Inside a survey drone, this floor stiffens a thin plastic belly, flat to 162 mm radius; 200 are needed a year. From its centre, with x toward the legs, it takes M4 leg bolts at (±148.6, ±29) and (±130.6, ±9), M3 screws for payload rails at (±69.5, ±100) and (±85.5, ±100), circuit board posts at (±42, ±26), battery posts at (±102, ±55) and a switch at (0, −71) and (0, −111), M6 aerials at (±104, 82), a 16 mm grommet at (0, 74), and 25 mm legs that pass at x = ±154.6, leaning 13° inward as they rise. Upright 2 mm ribs stand on it at 126 to 158 mm radius every 60°, in pairs 20 mm either side of each leg; the rails carry 50 N, and in a hard landing each leg pushes up with as much as 760 N and, in the floor's plane, with as much as 2.1 kN.

The largest loads run in the plate's plane or enter beside a rib, so a flat plate will do. Phenolic laminate is light, insulates under the circuit board, and is cut on a router without special tooling. A laser would char its edges, and char conducts and weakens the ribs' glue.

At 3 mm thick, the 2.1 kN in its plane on four M4 bolts presses on the holes with 2,100 / (4 × 4 × 3) = 44 MPa. The disc has a radius of 160 mm, just inside the belly's flat. Each leg gets a 28 mm wide slot, open at the rim. Slots of 16.2 × 2.2 mm locate the ribs' tabs before they are glued. A 1 mm cutter leaves radii of 0.5 mm in the slots' corners, which the tabs, drawn square at 16 × 2 mm, would foul by 0.07 mm: the ribs must change, with the tabs' edges chamfered by 0.5 mm to enter.

Three windows save weight where nothing is fixed: 60 × 70 mm in the middle and 52 × 70 mm on each side. The 20 mm webs between them carry the circuit board's posts. A 24.4 mm hole clears the grommet's flange.

The model, in FreeCAD:

```python
"""Floor."""

import math

import FreeCAD as App
import Part
from FreeCAD import Vector

ARM_COUNT = 6
ARM_STEP = 360 / ARM_COUNT
WAIST_Z = 388  # the body's seam and the arm roots' axes, over the ground
M3_CLEAR = 3.4
M4_CLEAR = 4.5
GLUE = 0.2
SKIN = 1.7
BELLY = 67  # depth of the flat belly, and the radius of its edge
PLATE, THICK_PLATE = 2, 3
FLOOR_R = 160
FLOOR_WINDOW, SIDE_WINDOW, SIDE_WINDOW_X = (60, 70, 15), (52, 70, 15), 76  # lightening; the board's spacers stand on the webs between them
RIB_FOOT = (126, 158)
RIB_TAB = 16
RIB_BESIDE = 20
TRAY_POSTS = (102, 55)
SWITCH_Y = -91
SWITCH_SCREWS = 20
BOARD_HOLES = (42, 26)
GROMMET_Y = 74
PORT_HOLE = 12.2
WHIP_AT = (104, 82)
WHIP_HOLE = 6.4
SKID_X = 224
SPLAY = 13
CAP_D = 30
CAP_DROP = 5.5
SKID_Z = CAP_D / 2 + CAP_DROP
LEG_REACH = (WAIST_Z - BELLY - SKID_Z) / math.cos(math.radians(SPLAY))  # skid's axis to the belly, along the leg
LEG_PORT = 28
BRACKET_BOLTS = [(-6, 29), (-6, -29), (-24, 9), (-24, -9)]  # on the belly, from the leg's axis
LEG_TOP_X = SKID_X - LEG_REACH * math.sin(math.radians(SPLAY))
RAIL_X = 77.5
HANGER_Y = 100
RAIL_SCREWS = 8
Z = Vector(0, 0, 1)


def tan(a):
    return math.tan(math.radians(a))


def corners(x, y):
    return [(x, y), (-x, y), (-x, -y), (x, -y)]


def pair(x, y):
    return [(x, y), (-x, y)]


def holes(d, places):
    """Cylinders to cut from the plate."""
    return [Part.makeCylinder(d / 2, THICK_PLATE, Vector(x, y, 0)) for x, y in places]


def window(length, width, radius, x=0):
    """Block with rounded corners to cut from the plate, centred on (x, 0)."""
    block = Part.makeBox(length, width, THICK_PLATE, Vector(x - length / 2, -width / 2, 0))
    upright = [e for e in block.Edges if e.BoundBox.ZLength > THICK_PLATE / 2]
    return block.makeFillet(radius, upright)


def leg_port():
    """Slot for the leg on the +x side, open at the plate's edge."""
    x, r = LEG_TOP_X - THICK_PLATE * tan(SPLAY), LEG_PORT / 2
    arc = Part.Arc(Vector(x, r, 0), Vector(x - r, 0, 0), Vector(x, -r, 0)).toShape()
    sides = Part.makePolygon([
        Vector(x, -r, 0),
        Vector(x + LEG_PORT, -r, 0),
        Vector(x + LEG_PORT, r, 0),
        Vector(x, r, 0),
    ])
    return Part.Face(Part.Wire([arc] + sides.Edges)).extrude(Vector(0, 0, THICK_PLATE))


def rib_slot(angle, y):
    length, width = RIB_TAB + GLUE, PLATE + GLUE
    corner = Vector(sum(RIB_FOOT) / 2 - length / 2, y - width / 2, 0)
    return Part.makeBox(length, width, THICK_PLATE, corner).rotated(Vector(0, 0, 0), Z, angle)


LEG_BOLTS = [(s * (LEG_TOP_X + x), s * y) for s in (1, -1) for x, y in BRACKET_BOLTS]
HANGER_BOLTS = [(x + d, y) for x, y in corners(RAIL_X, HANGER_Y) for d in (-RAIL_SCREWS, RAIL_SCREWS)]
SPACER_BOLTS = corners(*BOARD_HOLES) + corners(*TRAY_POSTS)
SWITCH_BOLTS = [(0, SWITCH_Y + s * SWITCH_SCREWS) for s in (1, -1)]
BELLY_HOLES = {M3_CLEAR: HANGER_BOLTS + SPACER_BOLTS + SWITCH_BOLTS, M4_CLEAR: LEG_BOLTS, WHIP_HOLE: pair(*WHIP_AT)}
BELLY_PORTS = {PORT_HOLE: [(0, GROMMET_Y)], LEG_PORT: pair(LEG_TOP_X - SKIN * tan(SPLAY), 0)}
RIBS = [(ARM_STEP * k, y) for k in range(ARM_COUNT) for y in ((0,) if k % 3 else (RIB_BESIDE, -RIB_BESIDE))]

cuts = []
for d, places in BELLY_HOLES.items():
    cuts += holes(d, places)
cuts += holes(2 * PORT_HOLE, BELLY_PORTS[PORT_HOLE])
port = leg_port()
cuts += [port, port.rotated(Vector(0, 0, 0), Z, 180)]
cuts += [rib_slot(angle, y) for angle, y in RIBS]
cuts.append(window(*FLOOR_WINDOW))
cuts += [window(*SIDE_WINDOW, x=x) for x in (SIDE_WINDOW_X, -SIDE_WINDOW_X)]

floor = Part.makeCylinder(FLOOR_R, THICK_PLATE).cut(cuts).removeSplitter()

result = floor
Part.show(result)
```
